- Sliding post that sets the height of a trailer dolly's hitch ball.
- It runs in a fixed square sleeve with a 52 mm bore. The sleeve is 172 mm tall and stands on a plate 181.5 mm above the ground.
- A 16 mm cross pin, 146 mm above that plate, holds the chosen height.
- On top goes a welded cap that puts the ball's centre 52 mm above this part. A nut, 33 mm across its corners, and the ball's shank hang down inside by 22 mm; the pin must miss them.
- Ball centre no higher than 460 mm at its lowest, then at least 100 mm of adjustment in steps of at most 45 mm.
- Load 3.56 kN down, and 1.5 times that without yielding; 400 N fore or aft on the ball.
- Outdoors, coated about 0.08 mm thick. 4,000 a year.

The pin and the shank set the length. In the lowest setting the post stands on the plate with the pin at 146 mm, and the shank hangs 22 mm below the top. At 184 mm long, the post leaves 7.5 mm between the shank and the top hole. The ball's centre is then at 181.5 + 184 + 52 = 417.5 mm.

Four 17 mm holes at 38 mm pitch give 114 mm of travel and leave 21 mm of metal between holes. The lowest hole is 32 mm from the foot, so at full height 58 mm of post stays in the sleeve. That is short, and the post will rock a little there.

The section is 50 × 50 × 3 tube in S355, which slides with 1 mm on each side before coating and has a 44 mm bore for the nut. The pin's pressure on its walls is 5,340 / (2 × 3 × 16) = 56 MPa at the proof load. It is sawn, drilled, welded to the cap and coated.

The part in FreeCAD (millimetres):

```python
"""Inner post."""

import FreeCAD as App
import Part
from FreeCAD import Vector

RAIL_TUBE = (50, 50, 3)
INNER_POST_L = 184
HEIGHT_PIN_AT, HEIGHT_HOLES, HEIGHT_PITCH = 146, 4, 38
HEIGHT_PIN = dict(d=16)
PIN_PLAY = 1


def rounded_bar(width, depth, length, corner):
    """Bar along z, centred on the axis, with rounded corners."""
    bar = Part.makeBox(width, depth, length, Vector(-width / 2, -depth / 2, 0))
    upright = [e for e in bar.Edges if e.BoundBox.ZLength > length / 2]
    return bar.makeFillet(corner, upright)


def tube(section, length):
    """Welded steel tube along z."""
    width, depth, wall = section
    corner = 2 * wall
    outer = rounded_bar(width, depth, length, corner)
    bore = rounded_bar(width - 2 * wall, depth - 2 * wall, length, corner - wall)
    return outer.cut(bore)


HEIGHT_HOLES_AT = [HEIGHT_PIN_AT - k * HEIGHT_PITCH for k in range(HEIGHT_HOLES)]

pin_holes = [
    Part.makeCylinder(
        (HEIGHT_PIN["d"] + PIN_PLAY) / 2,
        2 * RAIL_TUBE[0],
        Vector(-RAIL_TUBE[0], 0, z),
        Vector(1, 0, 0),
    )
    for z in HEIGHT_HOLES_AT
]

post = tube(RAIL_TUBE, INNER_POST_L).cut(pin_holes)

result = post
Part.show(result)
```
